Under the tank of a spraying drone, the left pump with its hoses, flow meter and cable lies open to stones, crop and mud. A guard is wanted that hangs on the pump motor alone. Take the motor's outer end face and axis as datum: the motor is 42 mm across and 40 mm long, and the face has three M3 threads on a radius of 15 mm, one of them 37.5° above the aft direction. The meter and its hose fittings reach about 85 mm aft and 75 mm up, and lie inboard: the fittings from about 64 mm on, the meter's body from 77 mm to beyond the craft's middle, which is 148 mm inboard. The pump itself reaches from the motor to the tank's sump, 108 mm inboard. Above a line that passes about 45 mm over the axis and rises 37.5° aft, the tank's flank is flush with the motor's end face. The frame's side beam lies 5 mm outboard of that face; its underside is 98 mm up at 24 mm aft, and 122 mm up at 142 mm aft. The cable leaves the motor upward and aft, and is tied to the guard's inner side 84 mm aft and 64 mm up. Dirt comes from the side, from below and from behind. Yearly need: 20,000.

Dirt comes from three sides, so the guard is a cheek with a skirt. The cheek lies on the motor's end and spreads to about 185 x 145 mm, past the meter and its fittings. The skirt runs inboard along the lower edge and up the aft edge to 75 mm above the axis. Above that the guard stays open, which lets the cable out and the guard slide on from the side.

Under the pump the skirt runs 105 mm inboard, which leaves 3 mm to the sump, and from 50 mm aft on it runs 146 mm, almost to the craft's middle. A skirt of 70 mm would cover the motor, but end 7 mm before the meter's body and 8 mm before the pump's head, and leave them open from below and behind; if it rose to only 48 mm, it would stop 27 mm under the meter's top. A slot of 13 mm stays behind the sump. It lets water out, and only the meter's mounting block stands over it. The meter's cable swings out to about 115 mm aft, at 52 mm up; the inner side of the aft wall stands there at 122 mm, clear of it.

I mould it in unfilled PA6, which bends under a knock where a glass-filled grade would crack sooner. But in a sharp inner corner between cheek and skirt a knock would still start a crack, so that corner has a radius of 1 mm. The step in the skirt's inboard edge, 50 mm aft and 105 mm inboard, is still drawn with a sharp inner corner, where a knock could start a crack too: it needs a radius of about 3 mm before the guard is made. The wall is 2 mm. A flat sheet of that size on three screws would flap, and the skirt stiffens its lower part. The upper edge has no such rib and is soft. Softest is the upper corner of the aft wall near the craft's middle, 146 mm from the cheek: a push bends it, but it has about 40 mm of room before it meets the meter. Above the line of the tank's underside, 45 mm over the axis and rising 37.5° aft, the cheek would lie on the tank's flank with no gap, and grit would wear the tank. So the cheek's upper edge follows that line about 5 mm below it, from the front end to 82 mm aft, and the raised panel ends below that edge.

The skirt's end is a slanting edge with 3° of lean, so the mould closes on a stepped parting and needs no slide. The outer rim is rounded by 2 mm. A panel raised by 0.8 mm thickens the aft part to 2.8 mm.

The model, in CadQuery:

```python
"""Left pump guard. A cheek on the pump motor's end, with a skirt below and behind; y = 0 is its inner face."""

import math
import cadquery as cq

DRAFT = 1
SHUT_OFF = 3  # the lean of an edge along which a mould's halves shut on each other
PUMP_X, PUMP_Z, PUMP_TURN = -84, 228, 37.5
PUMP_GUARD = [(-2, 332, 8), (58, 344, 8), (28, 226, 8), (-39, 217, 4), (-50, 192, 8), (-108, 192, 14), (-139, 228, 10)]  # the last side keeps below the tank's flank
PUMP_SKIRT, PUMP_SKIRT_FRONT = 146, 105  # how far the skirt runs inboard: behind the sump, and under the pump
PUMP_GUARD_OPENING = [(-80, -6), (-30, -6), (75, 75), (170, 75), (170, 140), (-80, 140)]
PUMP_GUARD_STEP = [(-80, -60), (50, -60), (50, 140), (-80, 140)]  # the sump's room, beyond the skirt's front part
PUMP_GUARD_R = 1  # inside corner between cheek and skirt
PUMP_CHEEK, CHEEK_RISE = [(-26, 305, 3), (1, 326, 3), (49.5, 336, 3), (23, 232, 6), (-42, 223, 3)], 0.8  # the raised panel behind the pump


def outline(points, y):
    """The wire of a polygon in x and z with corners (x, z) or (x, z, radius)."""
    points = points[::winding(points)]
    spots = [cq.Vector(p[0], p[1], 0) for p in points]
    sketch = cq.Workplane("XZ", origin=(0, y, 0))
    for k, (p, b) in enumerate(zip(points, spots)):
        u, v = (spots[k - 1] - b).normalized(), (spots[(k + 1) % len(spots)] - b).normalized()
        r, half = p[2] if len(p) > 2 else 0, u.getAngle(v) / 2
        start = b + u * (r / math.tan(half))
        sketch = sketch.lineTo(start.x, start.y) if k else sketch.moveTo(start.x, start.y)
        if r:
            middle = b + (u + v).normalized() * (r / math.sin(half) - r)
            end = b + v * (r / math.tan(half))
            sketch = sketch.threePointArc((middle.x, middle.y), (end.x, end.y))
    return sketch.close().val()


def winding(points):
    return 1 if sum(a[0] * b[1] - a[1] * b[0] for a, b in zip(points, points[1:] + points[:1])) > 0 else -1


def inset(points, by):
    """The polygon with every side moved inward."""
    spots, turn, moved = [cq.Vector(p[0], p[1], 0) for p in points], winding(points), []
    for k, (p, b) in enumerate(zip(points, spots)):
        u, v = (b - spots[k - 1]).normalized(), (spots[(k + 1) % len(spots)] - b).normalized()
        q = b + cq.Vector(-u.y - v.y, u.x + v.x, 0) * (turn * by / (1 + u.dot(v)))
        moved.append((q.x, q.y, p[2] - math.copysign(1, u.cross(v).z) * turn * by if len(p) > 2 else 0))
    return moved


def side_slab(points, y0, y1, draft):
    """An outline in x and z, run from y0 to y1, narrowing by the draft."""
    narrowed = inset(points, abs(y1 - y0) * math.tan(math.radians(draft)))
    return cq.Workplane(obj=cq.Solid.makeLoft([outline(points, y0), outline(narrowed, y1)], True))


PUMP_GUARD_PLAN = [(x - PUMP_X, z - PUMP_Z, r) for x, z, r in PUMP_GUARD]
PUMP_CHEEK_PLAN = [(x - PUMP_X, z - PUMP_Z, r) for x, z, r in PUMP_CHEEK]

pocket = (
    side_slab(inset(PUMP_GUARD_PLAN, 2), PUMP_SKIRT, 0, DRAFT)
    .faces("<Y").edges().fillet(PUMP_GUARD_R)
)
screw_holes = cq.Workplane("XZ").polarArray(15, PUMP_TURN, 360, 3).circle(3.4 / 2).extrude(2)

guard = (
    side_slab(PUMP_GUARD_PLAN, PUMP_SKIRT, -2, DRAFT)
    .faces("<Y").edges().fillet(2)
    .union(side_slab(PUMP_CHEEK_PLAN, -2, -2 - CHEEK_RISE, 45))
    .cut(pocket)
    .cut(side_slab(PUMP_GUARD_OPENING, PUMP_SKIRT, 0, SHUT_OFF))
    .cut(side_slab(PUMP_GUARD_STEP, PUMP_SKIRT, PUMP_SKIRT_FRONT, SHUT_OFF))
    .cut(screw_holes)
)

result = guard
```
